- One link of the hinged belt that carries steel chips out of a machine tool. Identical plates join into an endless belt.
- Datum: the rear pin's axis. x runs to the front pin, z toward the carrying side, y from the middle.
- Pins: 8 mm in diameter at x = 0 and 63, shared with the neighbouring plates and held at both ends by roller chains, which take the belt's pull.
- Hinges: they open 60° on the carrying side round the sprockets, and close 13° the other way. Coolant must drain through, chips should not.
- Sides: upright wings with inner faces at y = ±122.5 stand on feet on the plate, between x = 8 and 50.
- About every fifth plate bears a cleat 204 mm long and 30 high, its toes at x = 16 and 50. In a jam it may pass on 3.3 kN along x.
- Wet, abrasive chips; they tend to cling to flat sheet.
- 144 per conveyor, 21,600 a year.

21,600 plates a year pay for a progressive die, so the plate and its hinges are one stamping in 2.5 mm DC01, which is soft enough to curl.

- **Knuckles:** four at the rear and three at the front, each 34.4 wide, so identical plates mesh. They curl under the plate, which keeps the carrying side free of raised barrels.
- **Bore:** 8.3 mm turns freely on the 8 mm pin.
- **Gaps:** 0.5 mm between knuckles, and between each knuckle and the next plate's edge. Coolant runs through and all but the finest chips stay on top.
- **Width:** 244 mm leaves 0.5 mm to each wing.
- **Jam:** a push at a cleat's crest tips the plate, and each pin holds it with 3,330 x 37 / 63 = 1,960 N. At the rear toe that bends it at 1,960 x 16 / 254 mm³, about 123 MPa. The three front knuckles bear more: if their pin also takes the whole push, it presses on them with √(3,330² + 1,960²) = 3,860 N, 5.4 mm from the middle of the curled sheet, and bends them at 3,860 x 5.4 / 108 mm³, about 193 MPa. DC01 may yield from 140 MPa; curling hardens it, but the knuckles may still open a little. Both places are to be tested before the die is made; if either gives, the sheet must be HC260LA, which yields from about 240 MPa and still curls.
- **Dimples:** five, 1.5 mm high, in a row across the middle. They hold wet chips off the sheet so that they drop at the head, and they fit between a cleat's toes.

The part in build123d (millimetres):

```python
"""Belt plate."""

import math
from build123d import *

PITCH = 63
PLATE_W, PLATE_T, KNUCKLES, KNUCKLE_BORE, KNUCKLE_CURL, HINGE_GAP = 244, 2.5, 7, 8.3, 285, 0.5
PLATE_TOP = KNUCKLE_BORE / 2 + PLATE_T  # above the pins
DIMPLES, DIMPLE_PITCH, DIMPLE_D, DIMPLE_H = 5, 40, 5, 1.5  # wet chips don't cling to them
LOW = (Align.CENTER, Align.CENTER, Align.MIN)
DIMPLE_PLACES = [(PITCH / 2, (k - DIMPLES // 2) * DIMPLE_PITCH) for k in range(DIMPLES)]


def hinge_plate():
    edge = math.sqrt((PLATE_TOP + HINGE_GAP) ** 2 - (KNUCKLE_BORE / 2) ** 2)
    step, middle = (PLATE_W + HINGE_GAP) / KNUCKLES, PLATE_TOP - PLATE_T / 2
    with BuildPart() as plate:
        with Locations((PITCH / 2, 0, middle)):
            Box(PITCH - 2 * edge, PLATE_W, PLATE_T)
        for first, x, way in ((0, 0, -1), (1, PITCH, 1)):  # staggered knuckles, curled under
            with BuildSketch(Plane.YZ.offset(x)) as tongues:
                with Locations(*[((k - KNUCKLES // 2) * step, middle) for k in range(first, KNUCKLES, 2)]):
                    Rectangle(step - HINGE_GAP, PLATE_T)
            extrude(amount=-way * edge)
            revolve(tongues.sketch.faces(), Axis((x, 0, 0), (0, way, 0)), KNUCKLE_CURL)
    return plate.part


with BuildPart() as plate:
    add(hinge_plate())
    for z, mode in ((PLATE_TOP, Mode.ADD), (PLATE_TOP - PLATE_T, Mode.SUBTRACT)):
        with Locations(*[(x, y, z) for x, y in DIMPLE_PLACES]):
            Cone(DIMPLE_D / 2 + DIMPLE_H, DIMPLE_D / 2, DIMPLE_H, align=LOW, mode=mode)

result = plate.part
```
